To cancel crosstalk in an RJ45 jack, the conductors of pins 4 and 5 change places between plug and circuit board, and this contact, 1.2 million a year, is the one that passes underneath. Taking x from the port's middle, y from the jack's front and z from the board's top, its sprung arm lies at x 0.51 with the tip at y 9.1 under a stop at z 9.4, and its tail goes through a 0.6 mm carrier hole and a 1.0 mm board hole at x −0.51, y 8.0; the carrier is 1.2 high, the board 1.6 thick, and the well starts at y 2.1. The other conductor crosses above with its underside at z 3.33 and must be cleared by 0.4. A plug presses the arm with 1 to 2.1 N and passes up to 1.5 A.

The crossing has to happen in the flat leg under the arm, where there is length for it. The contact is a hairpin of 0.5 x 0.5 mm phosphor bronze, gold plated: up from the board, forward to y 2.4, and back at 25 degrees to the tip. That is its shape under the stop. Made to that shape it would lie there without preload, and the plug's least force would fall below 1 N. The strip is therefore bent with the hairpin 2.5 degrees wider, and the model shows it so: the free arm rises at 27.5 degrees to a tip at z 9.65, and the stop holds it down by 0.25 mm.

A hairpin radius of 1.9 mm under the stop, or 1.94 mm free, keeps the leg low, with its top at z 2.85. That leaves 0.48 mm under the other conductor and more than 1 mm over the carrier.

The 1.02 mm sidestep lies between y 5 and 6.5, wholly within the straight part of the leg. It can therefore be cut in the flat strip, and the bends stay simple. On the slant the leg narrows to 0.41 mm, which means 7.3 A/mm² at 1.5 A; its heating is to be tested. With 2.1 N on the tip the slant sees about 500 MPa and the hairpin, 6.45 mm from the tip, about 650 MPa, so the strip is spring-hard.

The model, in CadQuery:

```python
"""Low crossover contact, drawn free, not as it lies under its stop.

x is taken from the middle of the arm, which lies at x 0.51 in the port.
"""

from math import cos, radians, sin
import cadquery as cq

JACK_D = 17.5
PIN_PITCH = 1.02
LIP_Z = 5.6
CONTACT_W, CONTACT_T, CONTACT_R, POINT = 0.5, 0.5, 1, 0.15
HAIRPIN_Y, TIP_Y, TIP_Z, ARM_ANGLE = 2.4, 9.1, 9.4, 25
LOW_R, LOW_FREE = 1.9, 2.5  # hairpin's radius under the stop, and degrees that it stands wider when free
CROSS_Y, CROSS_L, ROW_Y, ROW_PITCH, TAIL_L = 5, 1.5, 6.8, 1.2, 2.8
ROW_YS = [ROW_Y + i * ROW_PITCH for i in range(4)]
LOW_CROSS = (LOW_R, ROW_YS[1], -PIN_PITCH)


def strip(radius, tail_y):
    """The section of the free strip; under their stops all arms lie in one plane."""
    outer, slope, knee = radius + CONTACT_T, radians(ARM_ANGLE), CONTACT_R + CONTACT_T
    reach = TIP_Y - HAIRPIN_Y - outer
    leg_top = TIP_Z - (reach * sin(slope) + outer) / cos(slope) - radius
    back = tail_y + CONTACT_T / 2
    bend_y, arm = HAIRPIN_Y + outer, (reach + outer * sin(slope)) / cos(slope)
    # Free, the hairpin opens by LOW_FREE; the strip keeps its length, so the radius grows a little
    turn = 180 - ARM_ANGLE
    radius = (radius + CONTACT_T / 2) * turn / (turn - LOW_FREE) - CONTACT_T / 2
    outer, slope = radius + CONTACT_T, radians(ARM_ANGLE + LOW_FREE)
    bend_z = leg_top + radius
    root_y, root_z = bend_y - outer * sin(slope), bend_z + outer * cos(slope)
    tip_y, tip_z = root_y + arm * cos(slope), root_z + arm * sin(slope)
    return (
        cq.Workplane("YZ")
        .moveTo(back, -TAIL_L)
        .lineTo(back, leg_top - knee)
        .tangentArcPoint((back - knee, leg_top), relative=False)
        .lineTo(bend_y, leg_top)
        .threePointArc(
            (bend_y - radius, bend_z),
            (bend_y - radius * sin(slope), bend_z + radius * cos(slope)),
        )
        .lineTo(tip_y + CONTACT_T * sin(slope), tip_z - CONTACT_T * cos(slope))
        .lineTo(tip_y, tip_z)
        .lineTo(root_y, root_z)
        .threePointArc((bend_y - outer, bend_z), (bend_y, leg_top - CONTACT_T))
        .lineTo(back - knee, leg_top - CONTACT_T)
        .tangentArcPoint((back - CONTACT_T, leg_top - knee), relative=False)
        .lineTo(back - CONTACT_T, -TAIL_L)
        .close()
    )


def make_contact(radius, tail_y, step):
    """Its leg steps sideways under the arm; both ends are pointed."""
    half, lane = CONTACT_W / 2, [(0, 0), (0, CROSS_Y), (step, CROSS_Y + CROSS_L), (step, JACK_D)]
    outline = [(x + half, y) for x, y in lane] + [(x - half, y) for x, y in reversed(lane)]
    arm_blank = cq.Workplane("XY", origin=(0, 0, LIP_Z)).box(
        CONTACT_W, JACK_D, TIP_Z, centered=(True, False, False)
    )
    blank = (
        cq.Workplane("XY", origin=(0, 0, -TAIL_L))
        .polyline(outline)
        .close()
        .extrude(TAIL_L + LIP_Z)
        .union(arm_blank)
    )
    return (
        strip(radius, tail_y)
        .extrude(2 * PIN_PITCH, both=True)
        .intersect(blank)
        .faces("<Z or >Z")
        .edges("not |X")
        .chamfer(POINT)
    )


result = make_contact(*LOW_CROSS)
```
